A rotating counter rack turns on a ring of loose balls. The part wanted is the turning half of that bearing, fixed under the rack's lower shelf. Depths are below the shelf's underside, radii from the axis.

- Held by four 3.5 mm tapping screws at radius 45, 90° apart.
- Runs on 74 balls of 5.5 mm, centres at radius 66 and depth 3.66. It must keep the rack centred on them.
- The standing plate's flat top is at depth 5.08.
- A fixed rivet on the axis has a 7 mm shoulder and a 12 mm head. The head's underside is at depth 2.87 and its top at 0.87. It must hold the halves together without rubbing in normal turning.
- Load: 74 N down on the balls, and up to 40 N against the rivet head when the rack is lifted or tugged.
- Crumbs fall around it. 20,000 a year.

Evenly loaded, each ball carries 1 N, so I use soft galvanised sheet of 0.91 mm; dents from tugs are to be tested. It is blanked, pressed and pierced, and most of it lies flat against the shelf.

The ball groove lies between a V bead on the inside and a turned-down rim on the outside. Its 2.9 mm inside radius wraps over the 2.75 mm ball radius, so the balls centre the rack and the rivet need not. The rim ends at depth 4.2, leaving about 1 mm over the standing plate, which keeps out the larger crumbs.

The middle is dished 3.37 mm to make room for the rivet head under the shelf. That leaves 0.5 mm of play below the head and 0.8 mm above the plate. The 7.8 mm hub hole clears the shoulder by 0.4 mm all round, and the head still overlaps it by 2.1 mm.

Four 4 mm holes take the screws.

The model, in FreeCAD:

```python
"""Upper race."""

import FreeCAD as App
import Part
from FreeCAD import Vector
from math import copysign, radians, tan

BASE_Z = 11  # room for the turntable under the lower board
LOWER_T = 3.42
UPPER_T = 0.91
RACE_BEND = 2.9
TRACK_R = 66
SKIRT, BEAD, BEAD_SLOPE = 3.3, 3.6, 45  # the upper groove lies between a turned-down rim and a V bead
PAD_H = 2.5
MOUNT_R = 45
MOUNT_HOLE = 4
HUB_R, DISH_R, HUB_GAP = 11, 24, 0.8  # dished middle of the upper race
HUB_HOLE = 7.8
RACE_Z = PAD_H + LOWER_T  # top of the lower race
HUB_DEPTH = BASE_Z - RACE_Z - HUB_GAP - UPPER_T


def make_pressing(t, *points):
    """A round sheet whose middle runs t / 2 under the (r, z) points, with rounded bends."""
    radius = RACE_BEND + t / 2
    path = [Vector(r, 0, z - t / 2) for r, z in points]
    runs = [(b - a).normalize() for a, b in zip(path, path[1:])]
    normals = [Vector(-u.z, 0, u.x) for u in runs]

    # points along the middle of the sheet, each with its normal; three to a bend
    middle = [(path[0], normals[0])]
    for i, corner in enumerate(path[1:-1]):
        u, v = runs[i], runs[i + 1]
        turn = copysign(1, -u.cross(v).y)
        setback = radius * tan(u.getAngle(v) / 2)
        start, end = corner - u * setback, corner + v * setback
        centre = start + normals[i] * (radius * turn)
        outward = (corner - centre).normalize()
        middle += [(start, normals[i]), (centre + outward * radius, outward * -turn), (end, normals[i + 1])]
    middle.append((path[-1], normals[-1]))

    top = [p + n * (t / 2) for p, n in middle]
    bottom = [p - n * (t / 2) for p, n in reversed(middle)]

    edges = []
    for side, following in ((top, bottom), (bottom, top)):
        last = side[0]
        for i in range(1, len(side) - 1, 3):
            edges.append(Part.LineSegment(last, side[i]).toShape())
            edges.append(Part.Arc(side[i], side[i + 1], side[i + 2]).toShape())
            last = side[i + 2]
        edges.append(Part.LineSegment(last, side[-1]).toShape())
        edges.append(Part.LineSegment(side[-1], following[0]).toShape())
    profile = Part.Face(Part.Wire(edges))
    return profile.revolve(Vector(0, 0, 0), Vector(0, 0, 1), 360)


def upper_race_form(skirt=SKIRT):
    bend, run = RACE_BEND + UPPER_T / 2, 1 / tan(radians(BEAD_SLOPE))
    rim, peak = TRACK_R + bend, bend * tan(radians(90 + BEAD_SLOPE) / 2) - bend  # rounded off, the peak is level with the top
    bead = rim - (peak + BEAD) * run
    return make_pressing(UPPER_T, (0, -HUB_DEPTH), (HUB_R, -HUB_DEPTH), (DISH_R, 0), (bead - BEAD * run, 0), (bead, -BEAD),
                         (rim, peak), (rim, -UPPER_T / 2 - skirt))


form = upper_race_form()
centre = Part.makeCylinder(HUB_HOLE / 2, 2 * BASE_Z, Vector(0, 0, -BASE_Z))
hole = Part.makeCylinder(MOUNT_HOLE / 2, 2 * BASE_Z, Vector(MOUNT_R, 0, -BASE_Z))
holes = [hole.rotated(Vector(0, 0, 0), Vector(0, 0, 1), angle) for angle in (45, 135, 225, 315)]

result = form.cut(centre).cut(Part.makeCompound(holes))
Part.show(result)
```
